Design the upper deck of a small cargo quadcopter. A battery and its load are strapped on top; electronics lie beneath. Coordinates in mm, x to starboard, y to the nose.

- It rests on ten posts tapped M3, 6 mm across, at (±21.7, 117), (0, 83), (±22.3, 49), (±24.3, -34), (0, -83.5) and (±17.6, -176.5).
- Battery and load weigh 42 N, 63 N in a hard climb, centred at y = -60. The battery is 170 x 65 mm and must lie flat.
- Two upright camera plates, at x = ±12 to ±14.5 and y = 79 to 137, are held down by its underside.
- A 14 mm lens on the centre line swings up through deck level from y = 130 forward.
- Two 5.3 mm battery leads, with a plug 21 mm wide already fitted, rise at (0, -172). The deck must lift off past them.
- A plastic antenna holder sits under the deck's tail. Behind a line through (±8.7, -179.2), (±16.5, -185.4) and (±21, -185) it rises flush with the deck's top.
- 1,000 a year, as light as the load allows.

The longest span is 93 mm, between the posts at y = -83.5 and -176.5. If all 63 N stood in its middle, the moment would be 63 x 93 / 4 = 1,465 N mm. Beside the windows 17 mm of metal remains, 2.5 mm thick, so the stress is 1,465 / 17.7 = 83 MPa. That suits 6061-T6 sheet, milled to profile.

The windows take out mass and leave diagonal webs between the posts. Seven screws, from y = 49 back, are countersunk 6.8 mm wide so that the battery lies flat. The three nearer the nose have plain 3.2 mm holes for button heads.

At the nose, two lugs reach y = 137 to press on the camera plates, with a notch between them for the lens. The tail has a notch open to the rear, because the plug would not pass through a closed hole of that width. On square edges the leads can chafe until both short through the metal, so the notch has a 0.5 mm chamfer on both faces. The leads also need a sleeve where they pass it, which is asked of their designer: a split woven one with a 1 mm wall, closed round both leads, because a plain sleeve would not pass over the fitted plug. Side by side in it the leads are 2 x 5.3 + 2 = 12.6 mm wide, and the notch is 15.8 mm wide where they rise.

The model, in CadQuery:

```python
"""Top plate."""

import math
import cadquery as cq

PLATE_T = 2.5
M3_CLEAR = 3.2
SINK_D = 6.8  # ISO 10642 M3
NOSE_POSTS, NOSE_CENTRE_POST = (21.7, 117), (0, 83)
FRONT_POSTS, REAR_POSTS = (22.3, 49), (24.3, -34)
TAIL_CENTRE_POST, TAIL_POSTS = (0, -83.5), (17.6, -176.5)
CORNER_R, BRACE_R = 1.5, 2.4
NOTCH_CHAMFER = 0.5  # the battery leads pass the tail notch, and need a split sleeve there too
TOP_OUTLINE = [(8.5, 129.5, 4), (12.3, 137.5, 0.6), (24.3, 134.5, 9), (30, 113), (23.6, 105, 20), (23, 85, 200), (24, 62, 20), (30.6, 53), (31, 47), (24, 38, 10), (24.5, -18.5, 5),
               (32.7, -30), (31, -41), (24.3, -48, 14), (21.3, -83), (20.2, -85.5), (20.2, -148.5, 12), (26.5, -159.5), (21.5, -184, 1), (16.5, -185, 1), (9, -179, 1), (7, -166), (0, -162.3)]
DECK_WINDOWS = [[(-156.5, 10.5), (-154, 14), (-125.5, 13.5), (-122.8, 10), (-129.5, 2), (-147, 2)],
                [(-122.5, 4.7), (-116.5, 13), (-84.7, 13, 2), (-95, 2), (-102, 2), (-104, 4.7)],
                [(-77.5, 2.5), (-69, 13, 3), (-54, 14.5, 30), (-40, 20.3, 2), (-30.3, 2.5)],
                [(-10.5, 17, 2.4), (30, 17, 2.4), (10, 1.3, 2.4)]]  # (y, x)
BRACE_WINDOWS = [[(-22.5, 16.3), (-22.5, -16.3), (4, 0)], [(41.5, 16.5), (41.5, -16.5), (15.5, 0)]]  # (y, x)
NOSE_WINDOWS = [[(56.5, 1.7), (63.5, 13.5, 4), (77.3, 12, 5), (77.7, 1.7)], [(86.5, 1.7), (95, 13, 3), (116, 9.7, 3), (121.5, 1.7)]]  # (y, x)


def both(*places):
    """Each place, and its twin on the port side."""
    return [(side * x, y) for x, y in places for side in ((1, -1) if x else (1,))]


SHORT_POSTS = both(FRONT_POSTS, REAR_POSTS)
SUNK_SCREWS = SHORT_POSTS + both(TAIL_CENTRE_POST, TAIL_POSTS)
BUTTON_SCREWS = both(NOSE_POSTS, NOSE_CENTRE_POST)


def whole(half):
    """An outline from its starboard half."""
    return [*half, *((-x, *rest) for x, *rest in reversed(half) if x)]


def contour(corners, radius=CORNER_R):
    """A closed wire through corners (x, y) or (x, y, radius), each of them rounded."""
    points, arcs = [cq.Vector(*c[:2]) for c in corners], []
    for k, (p, corner) in enumerate(zip(points, corners)):
        r = corner[2] if len(corner) > 2 else radius
        back, on = (points[k - 1] - p).normalized(), (points[(k + 1) % len(points)] - p).normalized()
        half = math.acos(back.dot(on)) / 2
        arcs.append((p + back * (r / math.tan(half)), p + (back + on).normalized() * (r / math.sin(half) - r), p + on * (r / math.tan(half))))
    path = cq.Workplane("XY").moveTo(arcs[-1][2].x, arcs[-1][2].y)
    for start, middle, end in arcs:
        path = path.lineTo(start.x, start.y).threePointArc(middle, end)
    return path.close().val()


def windows(rows, sides=(1, -1), radius=CORNER_R):
    """Outlines of windows given as (y, x), on both sides of the centre line."""
    return [contour([(side * x, y, *r) for y, x, *r in row], radius) for row in rows for side in sides]


plate = (
    cq.Workplane("XY")
    .newObject([contour(whole(TOP_OUTLINE)), *windows(DECK_WINDOWS + NOSE_WINDOWS), *windows(BRACE_WINDOWS, (1,), BRACE_R)])
    .toPending()
    .extrude(PLATE_T)
    .faces(">Z")
    .workplane(origin=(0, 0, PLATE_T))
    .pushPoints(BUTTON_SCREWS)
    .hole(M3_CLEAR)
    .pushPoints(SUNK_SCREWS)
    .cskHole(M3_CLEAR, SINK_D, 90)
)

notch = contour(whole(TOP_OUTLINE[-4:]))
for face_z, inward in ((0, 1), (PLATE_T, -1)):  # the tail notch's chamfers; each cutter runs a little past wall and face
    sections = [
        notch.offset2D(grow)[0].translate(cq.Vector(0, 0, face_z + inward * (NOTCH_CHAMFER - grow)))
        for grow in (-0.2, NOTCH_CHAMFER + 0.2)
    ]
    plate = plate.cut(cq.Workplane(obj=cq.Solid.makeLoft(sections, True)))

result = plate
```
